We need a partition for a fan-cooled power module. It carries the fan on its front face and stops the air from circling back round it.

The case is 82 mm wide and 124 mm high inside; take its middle and the partition's front face as datum. M3 screws enter through the case's top and floor, 25 mm left and right of the middle and 7.5 mm behind the front face.

The fan is a standard 80 mm type of 175 g, with a 76 mm air opening and holes on a 71.5 mm square. Its centre is 20 mm above the middle. It must come off from the front, on M4 screws, with no access behind. A cable grommet needs a 16 mm hole, 18 mm to the right seen from the front and 36.5 mm below the middle.

Circuit boards begin 5.5 mm behind the front face and reach 56 mm above and below the middle. Yearly need: 50,000.

With no access behind, the panel itself must hold the fan's threads. I fold it from 1 mm galvanised DX51D in a progressive die and draw an M4 collar at each corner of the 71.5 mm square. The collars point rearward, so the fan lies on a flat face. They make each thread 2.1 mm long, three turns, and end well short of the boards.

Flanges 13 mm deep turn back along the case's top and floor. Each has two M3 collars for the case screws. Their inner faces are about 61 mm from the middle, clear of the boards at 56 mm.

To block the return path, the web widens to 81.6 mm between the bends, which leaves 0.2 mm at each wall. Over the flanges the panel is 123.8 mm high, so it slides into the 124 mm case.

The air hole is 76 mm, the same as the fan's opening, so the sheet covers none of it. The grommet's hole lies below the fan.

The model, in CadQuery:

```python
"""Fan panel. Carries the fan (80 mm standard, holes on a 71.5 square), which is screwed on from the front, and keeps its air from circling back."""

import cadquery as cq

HUB_Z = 86.5
CASE_W = 84
CASE_H = 126
CASE_Z = 66.5
SHEET = 1
BEND_R = 1
INNER_H, PANEL_W, FLANGE = CASE_H - 2 * SHEET - 0.2, 80, 13
WEB_W, WEB_H = CASE_W - 2 * SHEET - 0.4, 118
COLLAR_H = 1.1
FAN_HOLES = 71.5
FAN_OPENING = 76
FAN_SCREW = 4
BUSH_X = 18
BUSH_Z = 30
BUSH_D = 16
PANEL_SCREW_X = (-25, 25)
PANEL_SCREW_IN = 7.5
ON_BASE = (True, True, False)


def channel(length, height, leg):
    """A U of case sheet along x, its web on z = 0."""
    inside = (
        cq.Workplane("XY", origin=(0, 0, SHEET))
        .box(length, height - 2 * SHEET, leg - SHEET, centered=ON_BASE)
        .edges("|X and <Z")
        .fillet(BEND_R)
    )
    return (
        cq.Workplane("XY")
        .box(length, height, leg, centered=ON_BASE)
        .edges("|X and <Z")
        .fillet(BEND_R + SHEET)
        .cut(inside)
    )


def with_collars(sheet, outside, spots, d=3, inward=1):
    """The sheet with a drawn and tapped collar behind each place, for screws tightened to 0.4 N m."""
    depth = inward * (SHEET + COLLAR_H)
    collars = outside.pushPoints(spots).circle((d + SHEET) / 2).extrude(depth)
    holes = outside.pushPoints(spots).circle(d / 2).extrude(depth)
    return sheet.union(collars).cut(holes)


PANEL_SPOTS = [(x, PANEL_SCREW_IN) for x in PANEL_SCREW_X]
FAN_SPOTS = [(x * FAN_HOLES / 2, HUB_Z - CASE_Z + y * FAN_HOLES / 2) for x in (-1, 1) for y in (-1, 1)]
BUSH_SPOT = (-BUSH_X, BUSH_Z - CASE_Z)


def end_panel():
    """A channel whose web reaches from wall to wall."""
    web = cq.Workplane("XY").box(WEB_W, WEB_H, SHEET, centered=ON_BASE)
    panel = channel(PANEL_W, INNER_H, FLANGE).union(web)
    for side in (-1, 1):
        flange = cq.Workplane("XZ", origin=(0, side * INNER_H / 2, 0))
        panel = with_collars(panel, flange, PANEL_SPOTS, inward=side)
    return panel


panel = with_collars(end_panel(), cq.Workplane("XY"), FAN_SPOTS, FAN_SCREW)
for spot, d in (((0, HUB_Z - CASE_Z), FAN_OPENING), (BUSH_SPOT, BUSH_D)):
    panel = panel.cut(cq.Workplane("XY").moveTo(*spot).circle(d / 2).extrude(SHEET))

result = panel
```
